- One of two faces of a flapping wing's spar, pressed onto a 0.021 mm hinge film.
- Datum: wing root on the hinge line; x outward, y up. The wing is 14 mm long.
- The film must be free to bend up to y 0.25, from the root to the tip.
- Other stiffeners bring the spar to 0.54 mm thick as far as x 7.5.
- The driving fork is 0.6 mm wide inside. The spar sits on a ledge at y 0.4, and stops against a step at x -0.75. The fork's fingers reach x 0.75, and taper from y 0.9 to 0.48.
- Loads, reversing at 330 Hz: 0.033 N across the spar's thickness at x 8.8, and 3.9 mN upward at x 8.7.
- Low inertia matters. 80 a year.

The spar must be stiff at the root and light at the tip. I cut its plies by laser from carbon sheet, 0.08 mm thick with adhesive.

The lower edge is straight at y 0.25 and so forms the hinge's upper edge. The upper edge falls from y 0.5 at x 2.0 to 0.4 at the tip, which leaves a strip 0.25 mm deep at the inner end and 0.15 mm at the outer.

At x 2.0 the finished spar is 0.25 × 0.54 mm. The sideways load gives 0.033 × 6.8 / 0.0122 = 18 MPa, and lift adds 5 MPa.

A block up to y 1.0 gives the fork's fingers a face for glue. From it a tang, y 0.4 to 0.75, runs in to the step at x -0.75 and locates the wing; its end has 0.08 mm chamfers. A 1.0 mm radius blends the block's slope into the slender part.

CAD program (CadQuery, mm):

```python
"""Spar ply."""

import cadquery as cq

PLY = 0.08  # 70 um of carbon with its sheet adhesive
LEAD_IN = 0.08
INSIDE_R = 0.1  # least inside corner of plies and films
CHEEK = 0.45  # length of the driving fork's body, without its fingers
MAIN_PIVOT = 1.0
FINGER_Z = 0.4
SOCKET = 0.2  # the tang reaches this far into the fork's body, where it stops against the step
SPAN, WING_ROOT = 14.0, 1.5  # the root stands this far beyond the stroke pivot
HINGE_GAP = 0.5  # unbroken film: full pitch strains it by 2.2 %
SPAR_ROOT_Y, SPAR_TIP_Y, SPAR_BLOCK_Y = 0.5, 0.4, 1.0
SPAR_BLOCK_X, SPAR_SLOPE_X = (-0.15, 0.65), 1.8
TANG_X, TANG_Y = MAIN_PIVOT / 2 + CHEEK - SOCKET - WING_ROOT, 0.75
ROOT_R = 0.5


def corner(x, y):
    return cq.selectors.NearestToPointSelector((x, y, thickness / 2))


lower_edge = HINGE_GAP / 2
outline = [
    (0, lower_edge),
    (SPAN, lower_edge),
    (SPAN, SPAR_TIP_Y),
    (SPAR_SLOPE_X, SPAR_ROOT_Y),
    (SPAR_BLOCK_X[1], SPAR_BLOCK_Y),
    (SPAR_BLOCK_X[0], SPAR_BLOCK_Y),
    (SPAR_BLOCK_X[0], TANG_Y),
    (TANG_X + LEAD_IN, TANG_Y),
    (TANG_X, TANG_Y - LEAD_IN),
    (TANG_X, FINGER_Z + LEAD_IN),
    (TANG_X + LEAD_IN, FINGER_Z),
    (0, FINGER_Z),
]
thickness = PLY

piece = (
    cq.Workplane("XY")
    .polyline(outline)
    .close()
    .extrude(thickness)
    .edges(corner(0, FINGER_Z) + corner(SPAR_BLOCK_X[0], TANG_Y))
    .fillet(INSIDE_R)
    .edges(corner(SPAR_SLOPE_X, SPAR_ROOT_Y))
    .fillet(2 * ROOT_R)
)

result = piece
```
